At the rear of a sprayer's frame, two rails need holding apart, and two uprights that steady the fan need a footing.

- The rails' inner faces are 720 mm apart.
- The uprights, 30 mm wide and 40 deep, stand level with the rails' tops, 209 mm either side of the middle.
- A sheet pan is attached 40 mm below the rails' tops.
- Worst load: the whole fan section, 100 kg, at three times its weight, shared by the uprights.
- Outdoors, hosed down often.
- 100 a year.

Each upright can press with 100 × 9.81 × 3 / 2 = 1.47 kN, 151 mm from a rail. Taken as freely supported, the tie is bent by 222 N m. Square tube 40 × 40 × 3 has a modulus of 4.66 cm³, so the stress is 48 MPa and plain S235 is enough.

The 40 mm size follows from the neighbours: the top face is as deep as the uprights' feet, and the bottom face comes level with the pan. A closed tube also resists the twist when the fan's weight rocks the uprights.

The part is one straight saw cut at each end, 720 mm apart, with no holes; everything on it is welded.

CAD program (OpenSCAD, mm):

```openscad
// Rear tie. It is drawn along z, from one rail's inner face at z = 0 to the other's; its top face, level with the rails' tops, is y = 20.

$fn = 96;

RAIL_X = 385;
RAIL_W = 50;
RAIL_IN = RAIL_X - RAIL_W / 2;
TUBE = 40;
TUBE_WALL = 3;

length = 2 * RAIL_IN;

module rounded_rectangle(w, h, r) {
    offset(r = r)
        square([w - 2 * r, h - 2 * r], center = true);
}

module tube(w, h, wall, length) {
    linear_extrude(height = length)
        difference() {
            rounded_rectangle(w, h, 2 * wall);
            rounded_rectangle(w - 2 * wall, h - 2 * wall, wall);
        }
}

tube(TUBE, TUBE, TUBE_WALL, length);
```
